- Keeps rain and mud out of the joint between a walking aid's front housing and the cowl of its battery dock.
- Datum: the housing's flat end face, at its parting line; x runs back and y up.
- The face reaches 10.8 mm forward, 14.4 mm up and 17.3 mm down.
- The cowl's rim, 2 to 3 mm wide, stands 2 mm off the face. It runs from (2.5, -25) up to (-9.3, 6.7), then to (-2.8, 15.1). Toward the wearer and below the face the joint stays open, and another part, inside the housing, keeps the wet out of that.
- Four 1.3 mm leads with plugs already on, bundled two by two, pass through at (2.4, 0).
- Positions may be 0.5 mm out; the joint doesn't move.
- 6,000 a year, for left and right.

A still joint with a 2 mm gap and loose positions needs something soft, not a fitted seal. Foam sheet 3 mm thick is squeezed by a third under the rim, which takes up uneven gaps without pushing the cowl away. Die-cutting gives any flat outline in one stroke.

The outline follows the housing's face at the front, top and bottom, so the rim meets foam wherever it crosses that face. At the back it runs on to 7.5 mm behind the parting line, to surround the leads.

The bundle measures about 3.1 mm over its corners, and the hole is 3.2 mm. Plugs wouldn't pass that, so a 0.4 mm slit runs from the hole to the rear edge, and the leads are laid in sideways. The slit opens toward the wearer, away from the weather.

The piece is flat and the same on both faces, so turning it over makes the one for the other side.

The part in build123d (millimetres):

```python
"""Wing seal. Foam on the housing's end face. The cowl's rim squeezes it by a third along the front and top; toward the wearer another part shuts the housing."""

from build123d import *

def outline(*corners):
    """A flat face through corners (x, y) or (x, y, radius)."""
    with BuildSketch() as face:
        points = [c[:2] for c in corners]
        area = sum(a[0] * b[1] - b[0] * a[1] for a, b in zip(points, points[1:] + points[:1]))
        Polygon(*(points if area > 0 else points[::-1]), align=None)
        for x, y, radius in (c for c in corners if len(c) > 2):
            fillet(face.vertices().sort_by_distance((x, y, 0))[0], radius)
    return face.sketch


SEAL_T = 3
SEAL_EDGE = [(-10.8, 14.4, 7), (7.5, 14.4, 2), (7.5, -17.3, 2), (-5, -17.3, 3), (-10.8, -4, 20)]
SEAL_HOLE, SLIT_W = (2.4, 0, 3.2), 0.4  # the hole leaves the bundle of four leads 0.06 of room; they go in through a slit


def seal_blank():
    with BuildSketch() as blank:
        add(outline(*SEAL_EDGE))
        with Locations(SEAL_HOLE[:2]):
            Circle(SEAL_HOLE[2] / 2, mode=Mode.SUBTRACT)
            Rectangle(10, SLIT_W, align=(Align.MIN, Align.CENTER), mode=Mode.SUBTRACT)
    return blank.sketch


with BuildPart() as seal:
    extrude(seal_blank(), SEAL_T)

result = seal.part
```
